- Lines up motor, shaft bearing, shaft seal and stern tube in a small boat's drive. Distances run aft from the motor's face along the shaft.
- Motor: pilot 17.5 mm across and 4.5 mm long, two M4 threads 29 mm apart. A 2 mm bracket lies against its face.
- Coupling 14 mm in diameter, from 8 to 33 mm, with set screws at 13 and 28 mm that are tightened from above.
- 4 mm shaft; ball bearing 624 (13 x 5) from 36 to 41 mm; lip seal 4 x 11 x 6 aft of it.
- The 8 mm stern tube ends at 55 mm and is filled with grease through an M5 fitting from above.
- Thrust up to 33 N both ways; motor torque peaks at 0.45 N m.
- Hull and screw heads come within 12 mm below the axis.
- Damp, with water behind the seal. 300 a year.

Four parts must share one axis, so their seats belong in one piece. Seal, bearing and motor seats are bored in a single set-up. Aluminium turns quickly and, anodised, stands the damp.

The housing is 62 mm long and 21 mm in diameter. A 17.55 mm bell takes the motor's pilot and clears the coupling. A 23 x 8 mm window on top reaches both set screws. The bearing sits between a shoulder and a snap ring, so thrust is held both ways; a second ring backs the seal. Aft of that, a 6 mm chamber receives grease through a tapped port on a milled flat, and the tube is bonded 9 mm deep in an 8.05 mm seat.

The flange is 3 mm thick and 40 mm across its ears, with two 4.5 mm holes. It is milled to 22 mm between flats, 11 mm below the axis, which keeps it clear of the hull.

CAD program (build123d, mm):

```python
"""Bearing housing. From aft: stern tube, grease chamber, lip seal and ball bearing with a snap ring each, the coupling under its window, and the motor's pilot.
Z runs forward along the shaft from the propeller, with the motor's face at z = 186; X points up."""

from build123d import *

LEAD_IN = 0.4
SHEET_T = 2
M4_HOLE = 4.5
TUBE_D = 8
TUBE_ENDS = (17, 131)
COUPLING_AT = 153
COUPLING_L = 25
MOTOR_AT = 186
MOTOR_PILOT = 17.5
MOTOR_SCREWS = 29
HOUSING_ENDS, HOUSING_NOSE, HOUSING_D, HOUSING_EARS = (122, MOTOR_AT - SHEET_T), (14, 6), 21, (40, 22, 3)  # nose: diameter, length; flange: across, between flats, thick
TUBE_SEAT, CHAMBER_D, BELL_AT, BELL_BORE, BELL_WINDOW = TUBE_D + 0.05, 6, 152, MOTOR_PILOT + 0.05, (23, 8)
LIP_SEAL_AT, LIP_SEAL = 137, (11, 6)  # radial shaft seal 4 x 11 x 6
BEARING_AT, BEARING = 145, (13, 5)  # 624: takes the thrust ahead and astern
RING_GROOVE = (13.5, 1.1)
SEAL_RING_AT = LIP_SEAL_AT + LIP_SEAL[1] + 0.1
SEAL_RING_GROOVE_D = 11.4
GREASE_AT = 133.5
GREASE_FLAT = 9.5
GREASE_SPOT = 10
GREASE_TAP = 5.5
UP = (Align.CENTER, Align.CENTER, Align.MIN)
DOWN = (Align.CENTER, Align.CENTER, Align.MAX)
SIDES = (1, -1)  # port, starboard


def frame(origin, z_dir, x_dir):
    return Plane(origin=origin, z_dir=z_dir, x_dir=x_dir).location


def turned(*profile):
    """A round piece along Z, from points (diameter, z)."""
    with BuildPart() as p:
        with BuildSketch(Plane.XZ):
            Polygon(*[(d / 2, z) for d, z in profile], align=None)
        revolve(axis=Axis.Z)
    return p.part


EARS_AT, RING_AT, NECK_AT = HOUSING_ENDS[1] - HOUSING_EARS[2], BEARING_AT + BEARING[1], HOUSING_ENDS[0] + HOUSING_NOSE[1]
HOUSING_OUTSIDE = [(HOUSING_NOSE[0] - 1, HOUSING_ENDS[0]), (HOUSING_NOSE[0], HOUSING_ENDS[0] + 0.5), (HOUSING_NOSE[0], NECK_AT - 3.5), (HOUSING_D, NECK_AT), (HOUSING_D, EARS_AT),
                   (HOUSING_EARS[0], EARS_AT), (HOUSING_EARS[0], HOUSING_ENDS[1])]
HOUSING_INSIDE = [(BELL_BORE + 2 * LEAD_IN, HOUSING_ENDS[1]), (BELL_BORE, HOUSING_ENDS[1] - LEAD_IN), (BELL_BORE, BELL_AT),
                  (BEARING[0] + 2 * LEAD_IN, BELL_AT), (BEARING[0], BELL_AT - LEAD_IN), (BEARING[0], BEARING_AT),
                  (LIP_SEAL[0] + 2 * LEAD_IN, BEARING_AT), (LIP_SEAL[0], BEARING_AT - LEAD_IN), (LIP_SEAL[0], LIP_SEAL_AT), (CHAMBER_D, LIP_SEAL_AT),
                  (CHAMBER_D, TUBE_ENDS[1]), (TUBE_SEAT, TUBE_ENDS[1]), (TUBE_SEAT, HOUSING_ENDS[0] + LEAD_IN), (TUBE_SEAT + 2 * LEAD_IN, HOUSING_ENDS[0])]
RING_GROOVES = [(RING_GROOVE[0], RING_AT), (SEAL_RING_GROOVE_D, SEAL_RING_AT)]
GREASE_PORT = frame((GREASE_FLAT, 0, GREASE_AT), (1, 0, 0), (0, 1, 0))

with BuildPart() as p:
    add(turned(*HOUSING_OUTSIDE, *HOUSING_INSIDE))
    for d, z in RING_GROOVES:
        with Locations((0, 0, z)):
            Cylinder(d / 2, RING_GROOVE[1], align=UP, mode=Mode.SUBTRACT)
    Box(HOUSING_EARS[1], 2 * HOUSING_EARS[0], 2 * MOTOR_AT, mode=Mode.INTERSECT)
    with Locations([(0, side * MOTOR_SCREWS / 2, EARS_AT) for side in SIDES]):
        Cylinder(M4_HOLE / 2, HOUSING_EARS[2], align=UP, mode=Mode.SUBTRACT)
    with BuildSketch(Plane.YZ.shift_origin((0, 0, COUPLING_AT + COUPLING_L / 2))):
        SlotOverall(*BELL_WINDOW, rotation=90)
    extrude(amount=HOUSING_D, mode=Mode.SUBTRACT)
    with Locations(GREASE_PORT):
        Box(HOUSING_D, GREASE_SPOT, HOUSING_D, align=UP, mode=Mode.SUBTRACT)
        Cylinder(2.5, GREASE_TAP, align=DOWN, mode=Mode.SUBTRACT)
        Cylinder(2.1, GREASE_FLAT, align=DOWN, mode=Mode.SUBTRACT)

result = p.part
```
